Inside each of a robot arm's two hollow links, the wiring harness has a plug connection. This part holds the panel socket and ties down the harness that leaves it.

The datum is midway between two tapped M3 holes, 12 mm apart, on a ledge inside the link. The link's axis is 47.5 mm away in one link and 50.5 mm in the other. The ledge ends 3.5 mm toward the axis, and the bore's wall stands 6.5 mm the other way. One part should fit both.

The socket's body is 11 x 19.4 mm and snaps into a 1.5 mm panel. Its centre belongs 17 mm toward the axis, with the long side parallel to the line of screws, and its mouth faces away from the ledge. The harness must be tied 45 mm out from the ledge, near the axis, so that its movement never reaches the crimps. Plugging in pushes with about 50 N. Make 3,000 a year.

Socket and tie point stand square to each other, so one sheet with one bend does both jobs. It is laser-cut from 1.5 mm 5052-H32, which bends well and is the thickness that the socket snaps into.

The foot is 28 mm wide and has a window of 11.2 x 19.6 mm. That leaves a strip of 4.2 mm on each side. Plugging in bends the strips at the window's near edge with 50 N x 5.6 mm, about 90 MPa, well under the sheet's yield. The heel ends 4 mm behind the screws, so its corners clear the smaller bore.

The upright stands 33 mm from the screws, which leaves 9 mm beside the socket for the plug. It is 50 mm high and tapers from 28 to 8 mm. Near its tip a neck 5 mm wide and 4 mm long, centred 45 mm out, keeps the cable tie from sliding.

CAD program (build123d, mm):

```python
"""Socket bracket."""

from build123d import *

CLEARANCE = {2.5: 2.9, 3: 3.4, 4: 4.5, 5: 5.5, 6: 6.6, 8: 8.5, 10: 11}
SHEET = 1.5
TAB_WIDTH = 8
TIE_NECK, TIE_ROOM, TIE_BELOW_TIP, BEND_LAND = 5, 4, 5, 7
BRACKET_WIDTH = 28
BRACKET_SCREWS = 12
BRACKET_HEEL = 4
BRACKET_REACH = 33
BRACKET_HEIGHT = 50
LINK_SOCKET = (11, 19.4)
LINK_SOCKET_AT = 17


def section(profile):
    """A face from corners (r, z), (r, z, chamfer) or (r, z, 0, radius)."""
    with BuildSketch() as sketch:
        with BuildLine():
            Polyline(*[corner[:2] for corner in profile], close=True)
        make_face()
        for r, z, *eased in profile:
            corner = sketch.vertices().sort_by_distance((r, z, 0))[0]
            if len(eased) == 1:
                chamfer(corner, eased[0])
            elif eased:
                fillet(corner, eased[1])
    return sketch.face()


UP = (0, 0, 1)


def tongue_outline(width, height):
    """One side of a bracket's upright, from the bend to the tip, with the neck for a cable tie."""
    low, high = (height - TIE_BELOW_TIP + side * TIE_ROOM / 2 for side in (-1, 1))
    neck = [(TAB_WIDTH / 2, low), (TIE_NECK / 2, low), (TIE_NECK / 2, high), (TAB_WIDTH / 2, high)]
    return [(width / 2, BEND_LAND)] * (width > TAB_WIDTH) + [*neck, (TAB_WIDTH / 2, height)]


def bent_bracket(heel, reach, width, height, holes):
    """A foot on z = 0 and an upright whose outer face lies at x = -reach."""
    side = [
        (heel, 0), (heel, SHEET), (SHEET - reach, SHEET, 0, SHEET), (SHEET - reach, height), (-reach, height),
        (-reach, 0, 0, 2 * SHEET)
    ]
    half = [(width / 2, 0), *tongue_outline(width, height)]
    with BuildPart() as bracket:
        extrude(Plane.XZ * section(side), width / 2, both=True)
        extrude(Plane.YZ * section(half + [(-y, z) for y, z in half[::-1]]), reach, both=True, mode=Mode.INTERSECT)
        extrude(holes, SHEET, UP, mode=Mode.SUBTRACT)
    return bracket.part


def socket_bracket_sizes():
    with BuildSketch() as holes:
        with GridLocations(1, BRACKET_SCREWS, 1, 2):
            Circle(CLEARANCE[3] / 2)
        with Locations((-LINK_SOCKET_AT, 0)):
            Rectangle(*[size + 0.2 for size in LINK_SOCKET])
    return BRACKET_HEEL, BRACKET_REACH, BRACKET_WIDTH, BRACKET_HEIGHT, holes.sketch


result = bent_bracket(*socket_bracket_sizes())
```
